An electronics board on a moving machine head needs a lid that fitters can take off and lean on, with 100 N on its top near x 30, y 0. The datum is the board's upper face; the board is 1.6 mm thick and spans x -51 to 42.5 and y -27.5 to 27. Four spacers with M3 threads stand 6 mm high at (-36, 22.5), (36, 22.5), (-38, -22.5) and (38, -22.5), for thumb screws with 9.5 mm heads. Two flat ribbon cables leave at the +x end between y -19 and 16.5, up to 5.4 mm above the board. The board stands over a carrier of 3 mm sheet, whose upper face lies 4.6 mm below the datum. From x -42 to 41 the carrier's -y edge is bent down into a lip, with its outer face at y -32.8 and its end 17.6 mm below the datum. It works indoors, light counts because the head accelerates hard, and 1,000 are made a year with little money for tooling.

A moulding in PC-ABS is light and tough, and at this size its mould stays small. The skin is 2 mm. Sides lean 2 degrees so that it leaves the mould, and one long side leans 10.

The screws sit in four wells, 12 mm across at the floor, whose 2 mm floors rest on the spacers. The screw heads thus stay below the top, 15.4 mm above the board. The wells are joined to the long walls and carry a push on the top down to the spacers; the 100 N is to be tested on first mouldings. Fingers don't reach into the wells, so the screws need a driver slot.

Solid blocks between the wells and the walls would be up to about 5.5 mm thick beside the 2 mm skin, and would leave sink marks outside. They are therefore cored out from below, to just under 2 mm round each well and 2 mm of skin. Webs 7 mm wide close the gaps that would be too thin for the mould's steel. The two corners at the ribbon end have no room for a core, so they are rounded to 8 mm outside, which brings the skin closer to the well. Where well and skin merge, up to about 4 mm stays, to be looked at on first mouldings.

Most of the rim ends 1 mm below the board's underside and so hides its edge. One long side has a deeper skirt, whose lean of 10 degrees takes it past the carrier's lip with 0.7 mm to spare. At the ribbon end a notch about 37 mm wide and 6 mm above the board lets both cables out flat.

The part in CadQuery (millimetres):

```python
"""Cover. z = 0 lies 6.6 mm below the board's upper face; the near side is the one at -y."""

import math
import cadquery as cq

CLEAR = {1.6: 1.8, 2: 2.4, 2.5: 2.9, 3: 3.4, 4: 4.5}
SHEET_AT = -1  # underside of the board carrier, in the cover's frame
STANDOFF_L = 6
HUB_BOARD_T = 1.6
SPACER_L = 6
HUB_AT = SHEET_AT + STANDOFF_L
HUB_TOP = HUB_AT + HUB_BOARD_T
WELLS = [(-36, 22.5), (36, 22.5), (-38, -22.5), (38, -22.5)]
COVER_TOP, COVER_RIM, COVER_WALL, COVER_TAB, WELL_R = 22, 4, 2, -12, 6.3
WELL_FLOOR = HUB_TOP + SPACER_L
WELL_WEB = 7  # width of the web from a well to the skin
COVER_PLAN = [(-54.5, 30.5, 5), (45, 30.5, 8), (48.5, -12, 60), (46, -31, 8), (-49.5, -31, 5), (-58, -8, 8)]
COVER_LEAN = [2, 2, 2, 10, 2, 2]  # of each side; the near one leans out
COVER_BEVEL = (16.5, 0.33)  # where the far strip starts, and its slope
SKIRT = [(-70, COVER_RIM), (-70, -6), (-45, -6), (-44, COVER_TAB), (-18, COVER_TAB), (-16, -1, 3), (-8, COVER_RIM, 6)]


def profile(points):
    """A sketch through corners (x, y); a third number rounds that corner."""
    sketch = cq.Sketch().polygon([p[:2] for p in points + points[:1]])
    for x, y, *radius in points:
        if radius:
            sketch.reset().vertices(cq.selectors.NearestToPointSelector((x, y, 0))).fillet(radius[0])
    return sketch.reset()


def prism(points, z0, z1, plane="XY"):
    return cq.Workplane(plane).workplane(offset=z0).placeSketch(profile(points)).extrude(z1 - z0)


def upright(points, y0, y1):
    """Corners (x, z), drawn from y0 to y1."""
    return prism(points, -y1, -y0, "XZ")


def cone(r0, r1, height, x, y, z):
    """An upright cone, r0 at its foot (x, y, z) and r1 at its top."""
    return cq.Workplane(obj=cq.Solid.makeCone(r0, r1, height, cq.Vector(x, y, z)))


def cover_section(z, inset):
    """The cover's outline at a height: each side leans out below the top, and lies inset within the skin."""
    sides = []
    for a, b, lean in zip(COVER_PLAN, COVER_PLAN[1:] + COVER_PLAN[:1], COVER_LEAN):
        normal = cq.Vector(a[1] - b[1], b[0] - a[0], 0).normalized()
        reach = normal.dot(cq.Vector(a[0], a[1], 0))
        sides.append((normal, reach + (COVER_TOP - z) * math.tan(math.radians(lean)) - inset))
    corners = []
    for (m, p), (n, q), corner in zip(sides[-1:] + sides[:-1], sides, COVER_PLAN):
        cross = m.x * n.y - m.y * n.x
        corners.append(((p * n.y - q * m.y) / cross, (q * m.x - p * n.x) / cross, corner[2] - inset))
    return profile(corners).moved(cq.Location(cq.Vector(0, 0, z)))


def cover_body(inset=0.0, bottom=COVER_TAB):
    start, slope = COVER_BEVEL
    top = COVER_TOP - inset
    body = (
        cq.Workplane("XY")
        .placeSketch(cover_section(bottom, inset), cover_section(top, inset))
        .loft(ruled=True)
        .cut(prism([(start - 10, top + 10 * slope), (start + 30, top - 30 * slope), (start + 30, 40)], -80, 80, "YZ"))
    )
    if not inset:
        body = (
            body.edges()
            .filter(lambda e: e.BoundingBox().zmin > 15 and not (abs(e.Center().y - start) < 0.1 and e.Length() > 50))
            .fillet(1.2)
        )
    return body


def cover_wells():
    wells = cq.Workplane("XY", origin=(0, 0, WELL_FLOOR)).pushPoints(WELLS).circle(CLEAR[3] / 2).extrude(COVER_WALL)
    for x, y in WELLS:
        wells = wells.union(cone(WELL_R - 0.3, WELL_R + 0.05, 10, x, y, WELL_FLOOR + COVER_WALL))
    return wells


room = cover_body(COVER_WALL, COVER_TAB - 1)
for x, y in WELLS:
    # a web to the long wall; at the ribbon end it fills the corner, where a core would be too thin
    reach = 16 if x > 0 else WELL_WEB / 2
    length, width = reach + WELL_WEB / 2, 12 + WELL_WEB / 2
    draft = 2 * 10 * math.tan(math.radians(2))
    middle = (x + (reach - WELL_WEB / 2) / 2, y + math.copysign((12 - WELL_WEB / 2) / 2, y), WELL_FLOOR)
    web = (
        cq.Workplane("XY", origin=middle)
        .rect(length, width)
        .workplane(offset=10)
        .rect(length + draft, width + draft)
        .loft(ruled=True)
    )
    room = room.cut(web)
    # the ring round the well
    room = room.cut(cone(WELL_R + 1.5, WELL_R + 1.85, 10, x, y, WELL_FLOOR))

part = cover_body().cut(room).cut(cover_wells())
# the rim, with a skirt on the near left and a notch for the ribbons
part = part.cut(prism([(-8, -20), (-6, COVER_RIM), (60, COVER_RIM), (60, -20)], -80, 80, "YZ"))
part = part.cut(upright([*SKIRT[1:], (70, COVER_RIM), (70, -20), (-70, -20)], -60, 0))
part = part.cut(prism([(-20, 0), (-19.5, WELL_FLOOR), (17, WELL_FLOOR), (17.5, 0)], 35, 60, "YZ"))

result = part
```
